- Fixes a small glass display to the front of a circuit board in a hand-held tester that gets knocked about.
- Datum: the board's front face and the centre of the display.
- Display: 23 x 16 mm, 2 mm thick, 1.6 g. Its flexible tail leaves the lower edge and bends back to the board.
- The back of the window mask is 2.5 mm in front of the board. The glass must not touch it.
- Part of the board's top edge lies 7.5 mm above the display's centre, 0.5 mm short of the glass.
- Display and board are fitted as one unit, sliding 3.4 mm along the case.
- Dry, -10 to 40 °C.
- Yearly need: 1,200.

Glass on a stiff board wants a soft layer between them, so this is a die-cut patch of adhesive foam rather than hard film or glue. It also holds the display while the unit slides into the case.

Between board and mask there are 2.5 mm, and the display takes 2. Foam 0.3 mm thick leaves 0.2 mm of air in front of the glass.

The patch measures 22 x 15 mm, 0.5 mm inside the display on every side. Its upper edge then ends level with the board's, with no sticky strip hanging over, and its lower edge keeps clear of the tail. The area of about 330 mm² is ample for a 1.6 g display. The corners have a 1 mm radius, so that they do not lift when the liner is peeled off.

The part in CadQuery (millimetres):

```python
"""Display tape. z = 0 is the board's front face; the centre of the display is at x = 6, y = 57.5."""

import cadquery as cq

WIDTH = 30
DEPTH = 18
LEFT = -DEPTH / 2
MIDDLE = LEFT + WIDTH / 2
DISPLAY_Z = 57.5
DISPLAY_W = 23
DISPLAY_H = 16
CUSHION_T, CUSHION_RIM = 0.3, 0.5  # foam tape between display and board
PAD_R = 1

tape = (
    cq.Workplane("XY", origin=(MIDDLE, DISPLAY_Z, 0))
    .rect(DISPLAY_W - 2 * CUSHION_RIM, DISPLAY_H - 2 * CUSHION_RIM)
    .extrude(CUSHION_T)
    .edges("|Z")
    .fillet(PAD_R)
)

result = tape
```
